What remains of the wearer's palm drives a prosthetic hand through this cup, so it has to follow the scan: 55 × 40 mm at the wrist axis, about 48 × 30 mm at 32 mm ahead, ending near 38 mm. Count X from the wrist axis toward the fingers and Z out of the back.

A removable soft lining 1 mm thick goes between cup and skin, and must not creep out. The hand's shell backs the cup with ribs at Y ±18 from X 12 on, and with a wall at X 41 that has M2.5 threads at Y −6.5, 0 and 6.5, Z −6.5. Beside the cup, the cuff's arms stand at Y ±30. The wrist bends 45° toward the palm, and the crease must not be pinched. The palm pushes with up to 7 N m about the axis. Sweat; 200 a year, no two alike.

No two are alike, so there can be no mould; the cup is sintered in PA12, mouth down, and dyed black.

Ribs and front wall carry the push: 7 N m at 30 mm is about 230 N. The side wall can then be 1.2 mm, which keeps the cup 59.4 mm wide between arms 60 mm apart. The end is 2.2 mm thick, enough to sink three countersunk M2.5 heads flush, so that nothing presses through the lining.

Inside the mouth a bead 2 mm wide and 0.4 mm high keeps the lining in, and still lets it be peeled out for washing. From Z 2 down, the rim is cut forward at 30°, so at the bottom it stands about 14 mm further from the crease. A bead straight across the mouth would be lost with the cut: below Z −5 there would be none, and on the palm side the lining could creep out. So the bead follows the rim all round, 2 mm in from it. The lining's designer is asked for a groove to match, 0.4 mm deep and 2 mm wide between flanks parallel to the rim, which leaves 0.6 mm of lining over the bead.

The rim's outer edge is rounded by 0.8 mm and its inner edge by 0.3 mm, which together take at most 1.1 mm of the 1.2 mm wall. Left sharp, the inner edge would be about 60° at the bottom, where the palm presses on it through the lining.

The model, in CadQuery:

```python
"""Socket."""

import math
import cadquery as cq

ROW_ROLL = 8  # the row of knuckles falls toward the thumb
WRIST_ROLL = 2
TWIST_LENGTH = 56
ARM_R = 8
SOCKET_ROWS = [(-1, -29.7, 29.7, -23.2, 21.2, 2.35), (10, -29.6, 29.6, -23, 20.7, 2.35), (22, -28, 29.2, -22.2, 18, 2.3),
               (32, -25.5, 27.5, -21, 13.5, 2.3), (41, -19, 19, -17, 5, 2.4)]
SOCKET_WALL = 1.2
SOCKET_END = 2.2
SOCKET_BEAD_IN, SOCKET_BEAD_W, SOCKET_BEAD = 2, 2, 0.4  # keeps the liner in; how far in from the rim it lies, its width and its height
TRIM_RAKE = 30
SOCKET_TRIM_Z = 2
SOFT_LIP, SOCKET_EDGE, SOCKET_INNER_EDGE = 1.5, 0.8, 0.3  # the liner stands proud of the rim, which is rounded outside and inside
SOCKET_SCREWS = [(-6.5, -6.5), (0, -6.5), (6.5, -6.5)]
SHELL_MOUTH, SOCKET_MOUTH, SOCKET_FRONT = 8, SOCKET_ROWS[0][0], SOCKET_ROWS[-1][0]


def section(y0, y1, z0, z1, n, mid):
    """A superellipse across X: y0 to y1 wide at height mid, z0 to z1 high, with the exponent n."""
    y, half, edges = (y0 + y1) / 2, (y1 - y0) / 2, []
    turns = [k * math.pi / 400 for k in range(401)]
    for high in (z1 - mid, z0 - mid):
        fine = [cq.Vector(0, y + half * math.copysign(abs(math.cos(t)) ** (2 / n), math.cos(t)), mid + high * (math.sin(t) ** (2 / n) if 0 < k < 400 else 0))
                for k, t in enumerate(turns)]
        run = [0]
        for a, b in zip(fine, fine[1:]):
            run.append(run[-1] + (b - a).Length)
        points = [fine[0]]
        for k in range(1, 12):
            s = run[-1] * k / 12
            i = sum(r <= s for r in run) - 1
            points.append(fine[i] + (fine[i + 1] - fine[i]) * ((s - run[i]) / (run[i + 1] - run[i])))
        points.append(fine[-1])
        ways = [cq.Vector(0, 0, math.copysign(run[-1] / 12, way * high)) for way in (1, -1)]
        edges.append(cq.Edge.makeSpline(points, tangents=ways, parameters=list(range(13)), scale=False))
    return cq.Wire.assembleEdges(edges)


def even(rows, count):
    """Rows at even steps, on curves that pass through the given ones and never overshoot them."""
    steps = [math.hypot(b[0] - a[0], max(abs(v - u) for u, v in zip(a[1:5], b[1:5]))) for a, b in zip(rows, rows[1:])]
    rates = [[(v - u) / h for u, v in zip(a, b)] for a, b, h in zip(rows, rows[1:], steps)]
    slopes = [rates[0], *([2 * p * q / (p + q) if p * q > 0 else 0 for p, q in zip(a, b)] for a, b in zip(rates, rates[1:])), rates[-1]]
    for i in range(count):
        s, k = i * sum(steps) / (count - 1), 0
        while k < len(steps) - 1 and s > steps[k]:
            s, k = s - steps[k], k + 1
        t, h = s / steps[k], steps[k]
        yield [(1 + 2 * t) * (1 - t) ** 2 * a + t * (1 - t) ** 2 * h * p + t * t * (3 - 2 * t) * b + t * t * (t - 1) * h * q
               for a, b, p, q in zip(rows[k], rows[k + 1], slopes[k], slopes[k + 1])]


def shell_spine(x):
    """The frame at x along the shell, which twists from the wrist to the row of knuckles."""
    share = math.sin(min(max(x - SHELL_MOUTH, 0) / TWIST_LENGTH, 1) * math.pi / 2)
    return cq.Location((x, 0, 0), (1, 0, 0), WRIST_ROLL + (ROW_ROLL - WRIST_ROLL) * share)


def socket_body(wall=0.0):
    """The socket's shape. With wall: the room inside it, lengthened at the mouth."""
    rows = [[*r, (r[3] + r[4]) / 2] for r in SOCKET_ROWS]
    near = [(rows[max(k - 1, 0)], rows[min(k + 1, len(rows) - 1)]) for k in range(len(rows))]
    rows = [[r[0], *(r[i] + wall * math.hypot(1, (b[i] - a[i]) / (b[0] - a[0])) * (1 if i % 2 else -1) for i in range(1, 5)), *r[5:]]
            for r, (a, b) in zip(rows, near)]
    if wall:
        rows[0][0] -= 2 * SOFT_LIP
    return cq.Workplane(obj=cq.Solid.makeLoft([section(*r[1:]).moved(shell_spine(r[0])) for r in even(rows, 8)]))


def socket_room(past, edge):
    """The hollow of the socket, less its bead, which follows the rim; past lengthens it at the mouth.
    Also all that lies behind the rim, with the radius edge that rounds the rim's inner edge."""
    bead = (
        behind_rim(SOCKET_BEAD_IN + SOCKET_BEAD_W)
        .cut(behind_rim(SOCKET_BEAD_IN))
        .cut(socket_body(SOCKET_WALL + SOCKET_BEAD))
    )
    length = SOCKET_FRONT - SOCKET_MOUTH - SOCKET_END + past
    room = (
        socket_body(SOCKET_WALL)
        .intersect(cq.Workplane(origin=(SOCKET_MOUTH - past, 0, 0)).box(length, 80, 80, centered=(False, True, True)))
        .union(behind_rim(-0.01))  # just clear of the rim, so that no faces coincide
    )
    return rim_edges(room).fillet(edge).cut(bead)


def behind_trim(x, z, width=80, reach=60):
    """All that lies behind a rim which is cut forward on the palm side from (x, z) down, as far as reach."""
    return (
        cq.Workplane(origin=(-40, 0, 0))
        .box(40, width, 2 * reach, centered=(False, True, True))
        .rotate((0, 0, 0), (0, 1, 0), -TRIM_RAKE)
        .translate((x, 0, z))
    )


def behind_rim(depth):
    """All that lies behind the socket's rim or less than depth in from it, along the cut too."""
    rake = math.radians(TRIM_RAKE)
    return (
        cq.Workplane(origin=(SOCKET_MOUTH + depth - 40, 0, 0))
        .box(40, 80, 80, centered=(False, True, True))
        .union(behind_trim(SOCKET_MOUTH + depth * math.cos(rake), SOCKET_TRIM_Z + depth * math.sin(rake), reach=40))
    )


def rim_edges(part):
    """The edges along the rim at its top and bottom; a fillet runs on from them round the sides."""
    return part.edges("%BSPLINE").filter(lambda e: e.Center().x < SOCKET_FRONT / 2 and abs(e.Center().y) < ARM_R)


socket = socket_body().cut(behind_trim(SOCKET_MOUTH, SOCKET_TRIM_Z))
socket = rim_edges(socket).fillet(SOCKET_EDGE).cut(socket_room(0.5, SOCKET_INNER_EDGE))

# The face in which the screws' heads lie flush; its normal points to the wrist, its x along Z and its y along Y
screw_face = cq.Plane(origin=(SOCKET_FRONT - SOCKET_END, 0, 0), xDir=(0, 0, 1), normal=(-1, 0, 0))
result = (
    socket.copyWorkplane(cq.Workplane(screw_face))
    .pushPoints([(z, y) for y, z in SOCKET_SCREWS])
    .cskHole(2.8, 5.6, 90, depth=SOCKET_END)  # for M2.5 countersunk screws
)
```
